In an aquarium chiller, this part carries boiling R134a, at about 14 °C and up to 13 bar, through fresh or sea water and must take at least 500 W from water at 25 °C. Measured from the midpoint between the vessel's two gland mouths, its ends leave forwards 102.5 mm left and right, seal at 5 mm diameter in O-rings of 4.6 x 2 mm, and reach 28 mm out, the last 12 mm in press connectors; the water columns, 37 x 52 mm, have ribs that leave a 35.1 mm circle about axes 87.5 mm left and right and 47 mm behind, and a channel from 254 to 280 mm below joins them. The bender chamfers tube ends at 45° only, no flame may come near the plastic vessel, and 4,000 are needed a year.

Copper would corrode in sea water and harm the animals, and stainless steel may pit, so I use titanium grade 2. One 5 x 0.5 mm tube is wound into both columns, so no joint lies in the water.

Each column has 13.25 turns at 20 mm pitch, 265 mm in all, which ends in the bottom channel. The quarter turn points the tube from the gland's direction into that channel. With 26.5 turns of 96 mm and 0.17 m across, the length is 2.72 m and the area π x 0.005 x 2.72 = 0.043 m². At 11 K it must pass 500 / (0.043 x 11) = 1,060 W/m²K, which is to be tested.

The 15 mm centre-line radius is three tube diameters, and the 35 mm outside fits the ribs. At 13 bar the wall sees 1.3 x 4 / (2 x 0.5) = 5.2 MPa.

A 0.3 mm chamfer makes each tip 4.4 mm, so it enters the 4.6 mm O-ring. Because 45° is steep, the ring is greased.

CAD program (FreeCAD, mm):

```python
"""Evaporator. One titanium tube: down the right column, along the bottom channel and up the left column.

The midpoint between the vessel's gland mouths lies at (0, 116, 305); x points right, y to the rear and z up.
"""

import math

import FreeCAD as App
import Part
from FreeCAD import Vector

PORT_Y = 163
COLUMN_X = 87.5
COIL_D, COIL_R, COIL_PITCH, COIL_TURNS, COIL_Z, COIL_END = 5, 15, 20, 13.25, 40, 88
TAIL_CHAMFER = 0.3
GLAND_X = COLUMN_X + COIL_R
GLAND_Z = COIL_Z + COIL_PITCH * COIL_TURNS
THIN_WALL = 0.5


def tube(path, d, wall):
    first, last = path.Edges[0], path.Edges[-1]
    start, along = first.valueAt(first.FirstParameter), first.tangentAt(first.FirstParameter)
    end = last.valueAt(last.LastParameter)
    skins = [
        path.makePipeShell([Part.Wire(Part.makeCircle(r, start, along))], False, False)
        for r in (d / 2, d / 2 - wall)
    ]
    faces = skins[0].Faces + skins[1].Faces
    for tip in (start, end):
        rims = [Part.Wire([e for e in skin.Edges if (e.CenterOfMass - tip).Length < 0.01]) for skin in skins]
        faces.extend(Part.makeFace(rims, "Part::FaceMakerBullseye").Faces)
    body = Part.Compound(faces)
    body.sewShape()
    return Part.Solid(body.Shells[0])


def winding(centre, radius, pitch, turns, left=False):
    """The turns of a coil about the z of centre, from its x; 12 degrees at each end are left for the blend into the legs."""
    ease, count = 12 / 360, round(turns)
    share = (turns - 2 * ease) / count
    piece = Part.makeHelix(pitch, pitch * share, radius, 0, left).Edges[0]
    turn = -360 if left else 360
    marks = [ease + share * k for k in range(count)]
    return [
        piece.transformed(
            (centre * App.Placement(Vector(0, 0, pitch * m), App.Rotation(Vector(0, 0, 1), turn * m))).toMatrix()
        )
        for m in marks
    ]


def blended(*runs):
    edges = list(runs[0])
    for before, after in zip(runs, runs[1:]):
        e, f = before[-1], after[0]
        curve = Part.BSplineCurve()
        curve.interpolate(
            Points=[e.valueAt(e.LastParameter), f.valueAt(f.FirstParameter)],
            InitialTangent=e.tangentAt(e.LastParameter),
            FinalTangent=f.tangentAt(f.FirstParameter),
        )
        edges.append(curve.toShape())
        edges.extend(after)
    return Part.Wire(edges)


right = App.Placement(Vector(COLUMN_X, PORT_Y, GLAND_Z), App.Rotation(Vector(1, 0, 0), 180))
left = App.Placement(Vector(-COLUMN_X, PORT_Y, COIL_Z), App.Rotation(Vector(0, 0, 1), 90))
down = winding(right, COIL_R, COIL_PITCH, COIL_TURNS, left=True)
up = winding(left, COIL_R, COIL_PITCH, COIL_TURNS)
inlet = Part.makeLine(Vector(GLAND_X, COIL_END, GLAND_Z), Vector(GLAND_X, PORT_Y - 3, GLAND_Z))
across = Part.makeLine(Vector(COLUMN_X - 3, PORT_Y + COIL_R, COIL_Z), Vector(3 - COLUMN_X, PORT_Y + COIL_R, COIL_Z))
outlet = Part.makeLine(Vector(-GLAND_X, PORT_Y - 3, GLAND_Z), Vector(-GLAND_X, COIL_END, GLAND_Z))
coil = tube(blended([inlet], down, [across], up, [outlet]), COIL_D, THIN_WALL)
# Lead-ins: each tip is smaller than the bore of its O-ring, which slides on with silicone grease and is squeezed only in the gland
tips = [
    e for e in coil.Edges
    if abs(e.CenterOfMass.y - COIL_END) < 0.01 and e.Length > math.pi * (COIL_D - THIN_WALL)
]
coil = coil.makeChamfer(TAIL_CHAMFER, tips)  # 45 degrees for the 15 of ISO 3601-2

result = coil
Part.show(result)
```
